A folding machine's clamp is worked by a 70 mm cross shaft under the bed. Each end of the shaft overhangs its side plate and is pulled up by a link. An inner bearing, 161 mm inboard of the side plate's, has to take the moment.

Requirements, measured from the shaft's axis:
- Carry a bronze bush of 78 mm outside diameter; its length follows this part.
- Be fixed to the steel bed's web, whose rear face is 48 mm in front, and to the bed plate, whose underside is 45 mm above. A weld seam runs along the corner between them.
- Link pull: 88 kN, acting 74 mm outboard of the side plate's bearing.
- The shaft swings slowly through 120 degrees. The bush is greased weekly, from the rear.
- The bush must line up with the shaft's other bearings.
- 300 a year.

The inner bearing is pushed down with 88 × 74 / 161 = 40 kN. A block fitted into the corner of web and bed plate can be welded along two faces, so it needs no foot or gusset.

I cut it by plasma from 20 mm S355 plate, which welds well to the bed. Over that width the bush carries 40,000 / (70 × 20) = 29 MPa, acceptable for greased bronze at a slow swing. The block reaches 55 mm below and behind the axis. That leaves 16 mm of steel behind the 78 mm bore; even if this strip took the whole load, it would see 40,000 / (16 × 14) = 179 MPa at the 6 mm grease hole.

The corner toward the bed is cut off by 10 mm to clear the existing seam. A 6 mm hole runs from the rear face to the bore for a grease nipple. The bore is finished only on the welded frame, since welding would pull it out of line.

The model, in build123d:

```python
"""Shaft bearer. It takes the moment of the overhung link, and keeps the shaft square in the side plate's bush"""

from build123d import *

FOLD_Z = 920
BED_T = 25
BED_H = -25
WEB_Y = 75
WEB_T = 25
WEB_BACK = WEB_Y + WEB_T
SHAFT_Y, SHAFT_Z = 148, 825
SHAFT_SEAT = 78
BOSS_R = 55
SHAFT_CORNER = (WEB_BACK - SHAFT_Y, FOLD_Z + BED_H - BED_T - SHAFT_Z)  # where web and bed plate meet, from the shaft
DRIVE_CHEEK_T = 20
X, Y, Z, O = Vector(1, 0, 0), Vector(0, 1, 0), Vector(0, 0, 1), (0, 0, 0)


def aim(at, way):
    """A place whose z points along way."""
    return Plane(at, z_dir=way).location


CUT = Mode.SUBTRACT
ON_BASE = (Align.CENTER, Align.CENTER, Align.MIN)


def prism(axis, corners, start, end, rounds=(), mode=Mode.ADD):
    """Extrudes an outline of corners (u, v) or (u, v, radius), with circles (u, v, radius) added, along "x", "y" or "z"."""
    plane, along = {"x": (Plane.YZ.offset(start), X), "y": (Plane.XZ.offset(-start), Y), "z": (Plane.XY.offset(start), Z)}[axis]
    points = [c[:2] for c in corners]
    if sum(a[0] * b[1] - a[1] * b[0] for a, b in zip(points, points[1:] + points[:1])) < 0:
        points.reverse()
    with BuildSketch(plane) as outline:
        if points:
            Polygon(*points, align=None)
        for u, v, radius in (c for c in corners if len(c) == 3):
            fillet(outline.vertices().sort_by_distance((u, v, 0))[0], radius)
        for u, v, radius in rounds:
            with Locations((u, v)):
                Circle(radius)
    extrude(outline.sketch, end - start, dir=along, mode=mode)


def boss(places, along, d, length, mode=Mode.ADD):
    with Locations(*[aim(p, along) for p in places]):
        Cylinder(d / 2, length, align=ON_BASE, mode=mode)


def drill(places, along, d, depth, blind=False, counterbore=None, countersink=None):
    boss(places, along, d, depth, CUT)
    if blind:
        with Locations(*[aim(Vector(p) + along * depth, along) for p in places]):
            Cone(d / 2, 0, 0.3 * d, align=ON_BASE, mode=CUT)
    if counterbore:
        boss(places, along, *counterbore, CUT)
    if countersink:
        with Locations(*[aim(p, along) for p in places]):
            Cone(countersink / 2, d / 2, (countersink - d) / 2, align=ON_BASE, mode=CUT)


t = DRIVE_CHEEK_T

web, top = SHAFT_CORNER
with BuildPart() as piece:
    prism("x", [(web, top - 10), (web, -BOSS_R), (BOSS_R, -BOSS_R, 40), (BOSS_R, top), (web + 10, top)], -t / 2, t / 2)
    drill([(-t / 2, 0, 0)], X, SHAFT_SEAT, t)
    drill([O], Y, 6, BOSS_R)

result = piece.part
```
